Two wheels run on this shaft, one at each side of a nylon body. Measure from its middle, in mm, the same both ways.

The body's bore is 10, out to 7.9, and must neither turn on the shaft nor slide along it. Then come, on each side: a shim 8 x 14 from 8.0 to 8.5; a 608 bearing, bore 8, to 15.5; a sleeve, bore 8.1, to 22.8, carrying a magnet that pulls itself 0.4 off centre until the shaft lifts it; a second 608 to 29.8; and a cap of 7.8 bore. An M5 x 12 countersunk screw, head top at 32, must clamp this stack hard and not bottom.

The tread's middle is at 20 and can bring 500 N on one side, or 1 kN on each for a moment. Indoors. We need 100,000 a year.

The stack must be clamped against something solid, so the middle is thicker: a 10.08 mm knurl, 16 mm long, pressed into the body. Its ends form the shoulders at 8 mm, and the shims on them trap the body.

Bending is worst at that shoulder: 500 N x 12 mm / 50 mm³ = 120 MPa, and 240 MPa with 1 kN on each side. Cold-heading steel will do, extruded and knurled in a header. The seats are ground to 7.98 mm, which leaves room for zinc inside the 8 mm bearings.

Each end stops at 28.5 mm, 1.3 mm short of the stack, so the cap presses on the bearing and never on the shaft. A lead of 0.7 mm a side catches the sleeve and lifts the magnet by its 0.4 mm. The M5 thread is 11 mm deep in a 14 mm hole; the screw reaches in 8.5 mm, so it can't bottom.

CAD program (CadQuery, mm):

```python
"""Axle."""

import math
import cadquery as cq

AXLE_D, AXLE_HALF, AXLE_EDGE = 7.98, 28.5, 0.3  # with its zinc it is 7.99, g6 in the 608 bearings
AXLE_LEAD = 0.7  # wider than the 0.4 by which the magnet sits off centre: it lifts the magnet as the wheel slides on
KNURL_D = 10.08
KNURL_HALF = 8
THREAD_D, THREAD_PITCH, THREAD_DEPTH, DRILL_DEPTH = 5, 0.8, 11, 14  # M5, tightened to 2 Nm on steel throughout

core = (THREAD_D - THREAD_PITCH) / 2
axle = (
    cq.Workplane("XZ")
    .polyline([
        (0, 0), (KNURL_D / 2, 0), (KNURL_D / 2, KNURL_HALF - AXLE_EDGE), (KNURL_D / 2 - AXLE_EDGE, KNURL_HALF),
        (AXLE_D / 2, KNURL_HALF), (AXLE_D / 2, AXLE_HALF - AXLE_LEAD), (AXLE_D / 2 - AXLE_LEAD, AXLE_HALF),
        (THREAD_D / 2 + AXLE_EDGE, AXLE_HALF), (THREAD_D / 2, AXLE_HALF - AXLE_EDGE),
        (THREAD_D / 2, AXLE_HALF - THREAD_DEPTH), (core, AXLE_HALF - THREAD_DEPTH), (core, AXLE_HALF - DRILL_DEPTH),
        (0, AXLE_HALF - DRILL_DEPTH - core / math.tan(math.radians(59))),
    ])
    .close()
    .revolve(360, (0, 0, 0), (0, 1, 0))
    .mirror("XY", union=True)
)

result = axle
```
